Carrier for the electronics of a small vehicle, wired on the bench and lowered in as a unit. x is from the centreline, y forward from the drive axle, z from the floor.

- Support: four 12 mm posts, tops at z 145, M5 threads at x ±95, y 50 and 155.
- Computer, 0.9 kg: M4 at x ±77, y 65 and 145.
- Two motor drivers, 0.26 kg each: M4 at (110, -4) and (160, 92); (-160, -4) and (-110, 92). They shed heat through their bases.
- Circuit board on M3 standoffs: x -75, 0 and 75, y 7 and 31.
- Three motor leads a side rise from below at x 118 to 140, y 110 to 169, left and right.

Room: x ±176.5 between the wheel guards, y -40 to 190; motor plugs reach z 122 below. The way in from above is shorter: the frame's cross members leave y -17.5 to 192.5 open. All units are screwed on from above. 200 a year.

The units weigh under 2 kg together, so stiffness, heat and bench wiring shape this part. A 3 mm sheet of 5052 aluminium, laser cut and folded, spreads the drivers' heat and is thick enough for pressed-in nuts.

The tray is 350 mm wide, which leaves 1.5 mm to each wheel guard, and runs from y -14 to 186, so it passes between the cross members with 3.5 mm to spare behind and 6.5 mm in front. The left and right edges are turned up to a 20 mm lip, which stiffens the sheet from front to rear and keeps leads off the guards.

Eight 5.4 mm holes take clinch nuts for the computer and drivers, so nobody has to hold a nut underneath. Six 4.2 mm holes take the board's standoffs. Four 5.5 mm holes match the posts.

Two windows of 50 x 76 mm, at x ±135, y 139, let the motor leads through with room for their plugs. Their corners are rounded at 8 mm.

CAD program (build123d, mm):

```python
"""Tray. z = 0 is its underside, 145 above the floor; x and y count from the centreline and the drive axle."""

from collections import namedtuple
from build123d import *

CLINCH = (5.4, 7.9, 2)
TRAY_W = 350
TRAY_Y = (-14, 186)
TRAY_T = 3
TRAY_LIP = 20
TRAY_POSTS = [(x, y) for x in (-95, 95) for y in (50, 155)]
DRIVER_AT = (135, 44)
DRIVER_SCREWS = [(-25, -48), (25, 48)]
COMPUTER_Y = 105
COMPUTER_SCREWS = [(x, y) for x in (-77, 77) for y in (-40, 40)]
BOARD_Y = 19
BOARD_SCREWS = [(x, y) for x in (-75, 0, 75) for y in (-12, 12)]
CLEARANCE = {3: 3.4, 4: 4.5, 5: 5.5, 6: 6.6, 8: 9}
X = Vector(1, 0, 0)
Z = Vector(0, 0, 1)
SIDES = (1, -1)
ON_BASE = (Align.CENTER, Align.CENTER, Align.MIN)
CUT = Mode.SUBTRACT
Drill = namedtuple("Drill", "at along d depth kind sink", defaults=("plain", 0))


def seat(at, out):
    """A place on a face whose normal is out."""
    out = Vector(out).normalized()
    return Location(Plane(origin=at, x_dir=X if abs(out.Z) > 0.999 else Z.cross(out), z_dir=out))


def peg(d, zs, places=((0, 0),), plane=Plane.XY, mode=Mode.ADD):
    with Locations(*[plane.location * Pos(x, y, min(zs)) for x, y in places]):
        Cylinder(d / 2, abs(zs[1] - zs[0]), align=ON_BASE, mode=mode)


def slab(w, h, r, zs, places=((0, 0),), plane=Plane.XY, mode=Mode.ADD):
    """A rectangle with round corners, extruded; r of half its height makes a slot."""
    with BuildSketch(plane.offset(zs[0])) as outline:
        with Locations(*places):
            SlotOverall(w, h) if r == h / 2 else RectangleRounded(w, h, r)
    extrude(outline.sketch, zs[1] - zs[0], dir=plane.z_dir, mode=mode)


def turned(*profile, plane=Plane.XY, mode=Mode.ADD):
    """A revolve of the closed profile [(diameter, z), ...] about the plane's normal."""
    with BuildSketch(Plane(plane.origin, plane.x_dir, -plane.y_dir)) as section:
        Polygon(*[(d / 2, z) for d, z in profile], align=None)
    revolve(section.sketch, Axis(plane.origin, plane.z_dir), mode=mode)


def holes(kind, d, depth, along, places, sink=0):
    return [Drill(Vector(p), Vector(along), d, depth, kind, sink) for p in places]


def drill(drills):
    """Plain, tapped, reamed and countersunk holes; a blind one ends in the drill's point."""
    for h in drills:
        mouth = [(h.sink, 0), (h.d, (h.sink - h.d) / 2)] if h.sink else [(h.d, 0)]
        tip = h.depth + 0.3 * h.d * ("blind" in h.kind)
        turned((0, 0), *mouth, (h.d, h.depth), (0, tip), plane=Plane(seat(h.at, h.along)), mode=CUT)


def bent_strip(points, t):
    """The section of a sheet folded along a middle line, with an inside radius of one thickness."""
    with BuildLine() as middle:
        FilletPolyline(*points, radius=1.5 * t)
    one_face = Wire(middle.line.edges()).offset_2d(t / 2, side=Side.LEFT, closed=False)
    both_faces = Wire(middle.line.edges()).offset_2d(t / 2, side=Side.RIGHT, closed=False)
    ends = [(a, min((both_faces @ 0, both_faces @ 1), key=lambda b: (b - a).length)) for a in (one_face @ 0, one_face @ 1)]
    return Face(Wire([*one_face.edges(), *both_faces.edges(), *(Edge.make_line(a, b) for a, b in ends)]))


def fold(plane, points, t, span):
    """A folded strip drawn on the plane, over the span along its normal."""
    extrude(plane.offset(span[0]) * bent_strip(points, t), span[1] - span[0], dir=plane.z_dir)


def shifted(places, x, y):
    return [(x + dx, y + dy) for dx, dy in places]


DRIVERS = [(s * DRIVER_AT[0], DRIVER_AT[1]) for s in SIDES]
TRAY_NUTS = shifted(COMPUTER_SCREWS, 0, COMPUTER_Y) + [q for d in DRIVERS for q in shifted(DRIVER_SCREWS, *d)]
TRAY_HOLES = holes("plain", CLINCH[0], TRAY_T, -Z, [(*p, TRAY_T) for p in TRAY_NUTS])
TRAY_HOLES += holes("plain", 4.2, TRAY_T, -Z, [(*p, TRAY_T) for p in shifted(BOARD_SCREWS, 0, BOARD_Y)])

x, z = (TRAY_W - TRAY_T) / 2, TRAY_T / 2
with BuildPart() as tray:
    fold(Plane.XZ, [(-x, TRAY_LIP), (-x, z), (x, z), (x, TRAY_LIP)], TRAY_T, (-TRAY_Y[1], -TRAY_Y[0]))
    slab(50, 76, 8, (0, TRAY_T), [(s * DRIVER_AT[0], 139) for s in SIDES], mode=CUT)  # ways for the motor leads
    peg(CLEARANCE[5], (0, TRAY_T), TRAY_POSTS, mode=CUT)
    drill(TRAY_HOLES)

result = tray.part
```
